Carry the rope sheave at the tip of a crane's arm.

- Datum: outer face of the near cheek; lengths run toward the far cheek.
- Two steel cheeks, each 6 mm thick, with outer faces 92 mm apart. Both have 20 mm holes, reamed in line.
- Between them, from cheek to cheek, stand the sheave's 6204 bearing (bore 20 mm, in the middle), two spacer tubes and thin shims. The inner ring must not turn.
- The rope comes in nearly level and leaves straight down, with 2.6 kN in the overload test.
- The axle must come out sideways with hand tools, so that the sheave can be changed with the arm in place.
- Indoors; both ends are in the open.
- One per crane, 150 a year.

Turned through 90°, the rope loads the axle with 2.6 x 1.41 = 3.7 kN at mid-span. Over the 86 mm between the cheeks' middles that is 79 N m, or about 100 MPa in a 20 mm round. C45 carries this without heat treatment.

One end has a plain 30 mm head, 8 mm thick, which is held with a pipe wrench while the nut is turned. The shank is 19.98 mm, so it slides through the reamed holes and the bearing. At the far end it steps down to an M16 thread, long enough for a washer and a lock nut.

The step lies 90.5 mm from the head, 1.5 mm inside the far cheek's outer face. The nut therefore presses on the cheek and not on the step. It squeezes cheeks, spacers and inner ring into one stack, which keeps the ring from turning.

It is turned from bar in one piece and zinc-plated. The shank's 19.98 mm is measured over the zinc, so it is turned smaller by twice the coat: 8 µm a side on top of 19.98 would make 19.996 mm, and the bearing's bore may be as small as 19.990.

CAD program (FreeCAD, mm):

```python
"""Sheave axle. z = 0 is the near cheek's outer face, under the head; the shank runs toward the far cheek along -z."""

import FreeCAD as App
import Part
from FreeCAD import Vector

B6204 = (20, 47, 14)
TUBE_W = 80
PLATE_T = 6
AXLE_HEAD_D, AXLE_HEAD_H, AXLE_THREAD_L = 30, 8, 26
TIP_W = TUBE_W + 2 * PLATE_T
AXLE_SHOULDER, AXLE_END = 1.5 - TIP_W, -TIP_W - AXLE_THREAD_L
thread_r = 16 / 2
shank_r = (B6204[0] - 0.02) / 2
head_r = AXLE_HEAD_D / 2
edge = 0.8

outline = [
    (0, AXLE_END),
    (thread_r - edge, AXLE_END),
    (thread_r, AXLE_END + edge),
    (thread_r, AXLE_SHOULDER),
    (shank_r - edge, AXLE_SHOULDER),
    (shank_r, AXLE_SHOULDER + edge),
    (shank_r, 0),
    (head_r - edge, 0),
    (head_r, edge),
    (head_r, AXLE_HEAD_H - edge),
    (head_r - edge, AXLE_HEAD_H),
    (0, AXLE_HEAD_H),
]
points = [Vector(r, 0, z) for r, z in outline]
profile = Part.Face(Part.makePolygon(points + points[:1]))
piece = profile.revolve(Vector(0, 0, 0), Vector(0, 0, 1), 360)

result = piece
Part.show(result)
```
